All cables of an outdoor junction box on a dredge enter through this one wall, which faces down.

- The box is a folded channel, 215 mm wide and 145 mm deep outside, with 2 mm sheet and 2 mm inside bends. This part closes its lower end and lies inside the channel.
- Four cables of 22 mm come in through M32 glands. Their locknuts are 38 mm across flats.
- Five cables of 11 mm use M20 glands, with locknuts of 26 mm across flats.
- Every locknut must be reachable with a spanner from the open door side.
- The heavy cables should lie nearest the box's back.
- It must keep out rain and spray, and hold still while a gland is tightened.
- 12 boxes a year.

Nine openings have to share a wall of 211 × 143 mm, so the locknuts set the pattern. An M32 nut is 44 mm across its corners; the four large holes stand at 50 mm pitch in one row, 34 mm from the box's back. The M20 nuts are 30 mm across corners, and their holes stand in two rows, 80 and 115 mm from the back, at 62 mm pitch. Between the M32 nuts that leaves 12 mm from flat to flat at best, too little for the jaw of an open-ended 38 mm spanner, which is about 20 mm wide. They need a socket spanner: there is room for a socket of up to 56 mm outside diameter on the M32 nuts and 40 mm on the M20 nuts. It comes in from the door side, before terminals and cables are fitted; to retighten an M32 locknut later, or one of the two M20 locknuts that stand only 9 mm behind another, its cable must first come out.

The wall is laser-cut from 3 mm S235, 1 mm thicker than the box's sheet, so that it stays flat under the glands' seals. Clearance holes of 32.4 and 20.4 mm with locknuts need no thread in thin sheet.

The two corners at the back are rounded by 2 mm to follow the channel's bends. The plate is welded to the channel along three sides, which shuts the joint, and painted with the box; its fourth edge faces the door.

CAD program (CadQuery, mm):

```python
"""Gland plate."""

import cadquery as cq

BOX_W = 215
BOX_H = 145
BOX_T = 2
BOX_END_T = 3
POWER_GLANDS, SMALL_GLANDS = [(y, 34) for y in (-75, -25, 25, 75)], [(-62, 80), (0, 80), (-62, 115), (0, 115), (62, 115)]


def end_wall(width, height, wall, radius, thickness):
    """The plate that closes the end of a bent channel."""
    return (
        cq.Workplane("XY")
        .box(width - 2 * wall, height - wall, thickness, centered=(True, False, False))
        .translate((0, wall, 0))
        .edges("|Z")
        .edges("<Y")
        .fillet(radius)
    )


def make_box_end():
    return end_wall(BOX_W, BOX_H, BOX_T, BOX_T, BOX_END_T)


end = make_box_end()
for places, thread in ((POWER_GLANDS, 32), (SMALL_GLANDS, 20)):
    glands = cq.Workplane("XY").pushPoints(places).circle(thread / 2 + 0.2).extrude(BOX_END_T)
    end = end.cut(glands)

result = end
```
